- Last gear of a robot's wheel drive; it also carries and turns the wheel.
- Datum: its axis, at the gear case's inboard face; z outboard.
- Driven by an acetal pinion: module 0.8, 12 teeth, 20 degrees, profile shift +0.3, centres 22.8 apart, in the plane z 2.5 to 7.
- Case: floor at z 2, inner radius 19.7. A ring on the cover stands at z 7.15.
- Bearings: a sintered bush, bore 8, from z -8 to 0, and a fixed 4 mm steel pin that reaches in from outboard to z 0.6.
- Wheel hub: hexagonal socket, 6.56 across flats, from z -8.2 to -14.6, held by a 2.9 thread-forming screw from inboard.
- Loads: 0.5 N m peak at 80 rpm or less; 18 N from the tyre at z -10.
- Damp rooms, from winter-dry to wet mopping.
- 120,000 a year.

Gear, axle and wheel drive can be one moulding, which avoids a joint that has to pass 0.5 N m. PA6 is tough and runs well against acetal.

The centre distance gives 57 teeth in all, so this gear has 45, with a shift of -0.3 to match the pinion. The tooth force is 0.5 / 0.018 = 28 N, or about 22 MPa at the root over a 4.5 mm face. The web is thinned to 2.2 so that it cools evenly.

PA6 swells in damp air. The journal therefore starts at 7.9 and tapers by 0.6 degrees, which leaves 0.15 of play at the bush's outboard end and more further in. A 4.1 bore runs on the steel pin.

Beyond the bush follows a hexagon 6.6 across flats, a light press in the hub. Round its 2.3 screw hole it carries the peak torque at about 10 MPa. The hub's 10 mm face runs 0.15 off the case floor.

The model, in build123d:

```python
"""Axle gear."""

import math
from build123d import *

DRAFT = 1
RIB_DRAFT = 0.6
WALL = 2
PLAY = 0.2  # between moulded faces that slide
BIG_PILOT = 2.3
FINAL_STAGE = (0.8, 12, 45)
SHIFT, BACKLASH = 0.3, 0.2  # in modules
LOW_GEAR = (2.5, 7)
AXLE_D = 8
AXLE_HEX = 6.6
BUSH_L = 8
AXLE_PIN = 4
AXLE_PLAY = 0.1  # off the root of the nylon journal, which swells in damp air


def polar(r, angle, centre=(0, 0)):
    return centre[0] + r * math.cos(math.radians(angle)), centre[1] + r * math.sin(math.radians(angle))


def outline(points, corner=0):
    face = Face(Wire.make_polygon(points))
    face = face if face.normal_at().Z > 0 else Face(Wire.make_polygon(points[::-1]))
    return face.fillet_2d(corner, face.vertices()) if corner else face


def disc(at, d):
    return Face(Wire.make_circle(d / 2, Plane((*at, 0))))


def hexagon(flats):
    return outline([polar(flats / math.sqrt(3), 60 * k) for k in range(6)])


def prism(face, z0, z1, draft=DRAFT, on=Plane.XY):
    """The face drawn from z0 to z1. It has its own size at z0 and narrows toward z1; a negative draft widens it."""
    solid = Solid.extrude(Pos(Z=z0) * face.faces()[0], (0, 0, z1 - z0))
    if draft:
        sides = [side for side in solid.faces() if abs(side.normal_at().Z) < 0.5]
        solid = solid.draft(sides, Plane((0, 0, z0), z_dir=(0, 0, z1 - z0)), draft)
    return on.location * solid


def pad(faces, z0, z1, draft=DRAFT, on=Plane.XY, mode=Mode.ADD):
    add([prism(face, z0, z1, draft, on) for face in (faces if isinstance(faces, list) else [faces])], mode=mode)


def pilots(points, d, mouth, floor, on=Plane.XY, straight=None, draft=DRAFT):
    """Holes with a lead-in at their mouth; a deep one has draft beyond its straight part."""
    way = math.copysign(1, floor - mouth)
    deep = [(d / 2, mouth + way * straight), (d / 2 - (abs(floor - mouth) - straight) * math.tan(math.radians(draft)), floor)] if straight else [(d / 2, floor)]
    section = [(0, mouth), (d / 2 + 0.3, mouth), (d / 2, mouth + way * 0.3), *deep, (0, floor)]
    add([on.location * Pos(*at) * turned(section) for at in points], mode=Mode.SUBTRACT)


def turned(section, arc=360, start=0):
    """The section (radius, height), turned about Z."""
    return Rot(Z=start) * Solid.revolve(Face(Wire.make_polygon([(r, 0, z) for r, z in section])), arc, Axis.Z)


def teeth(stage, pinion):
    """The involute outline of a stage's pinion, with a tooth toward +X, or of its wheel, with a gap toward -X."""
    module, count, shift = stage[0], stage[1 if pinion else 2], SHIFT if pinion else -SHIFT
    pressure, pitch = math.radians(20), module * count / 2
    base, tip, root = pitch * math.cos(pressure), pitch + module * (1 + shift), pitch - module * (1.25 - shift)
    involute = lambda angle: math.tan(angle) - angle
    half = lambda r: math.degrees((math.pi / 2 + 2 * shift * math.tan(pressure) - BACKLASH / 2) / count + involute(pressure) - involute(math.acos(min(base / r, 1))))
    foot, step, edges = max(base, root), 360 / count, []
    for k in range(count):
        middle = k * step + (0 if pinion else 180 + step / 2)
        rise, fall = [[polar(r, middle + way * half(r)) for r in (foot, (foot + tip) / 2, tip)] for way in (-1, 1)]
        gap = [fall[0], *([polar(root, middle + half(root)), polar(root, middle + step - half(root))] if root < foot else []), polar(foot, middle + step - half(foot))]
        edges += [Edge.make_three_point_arc(*rise), Edge.make_line(rise[2], fall[2]), Edge.make_three_point_arc(*fall[::-1])]
        edges += [Edge.make_line(a, b) for a, b in zip(gap, gap[1:])]
    return Face(Wire(edges))


def web(hub_d, rim_d, z0, z1, left=1.8):
    """Thins a wheel between hub and rim, from both faces."""
    deep = (z1 - z0 - left) / 2
    for face, floor in ((z0, z0 + deep), (z1, z1 - deep)):
        add(turned([(hub_d / 2, face), (rim_d / 2, face), (rim_d / 2 - 0.3, floor), (hub_d / 2 + 0.3, floor)]), mode=Mode.SUBTRACT)


AXLE_SHOULDER, AXLE_END = -BUSH_L - PLAY, -BUSH_L - 6.6

with BuildPart() as gear:
    pad(teeth(FINAL_STAGE, False), *LOW_GEAR, 0)
    web(10, 29.5, *LOW_GEAR, 2.2)
    pad(disc((0, 0), 10), LOW_GEAR[0], WALL + 0.15, 0)
    pad(disc((0, 0), AXLE_D - AXLE_PLAY), LOW_GEAR[0], AXLE_SHOULDER, RIB_DRAFT)  # the draft adds to the journal's play
    pad(hexagon(AXLE_HEX), AXLE_SHOULDER, AXLE_END, RIB_DRAFT)
    pilots([(0, 0)], AXLE_PIN + 0.1, LOW_GEAR[1], -4, straight=6.6)
    pilots([(0, 0)], BIG_PILOT, AXLE_END, -4, straight=7.5)

result = gear.part
```
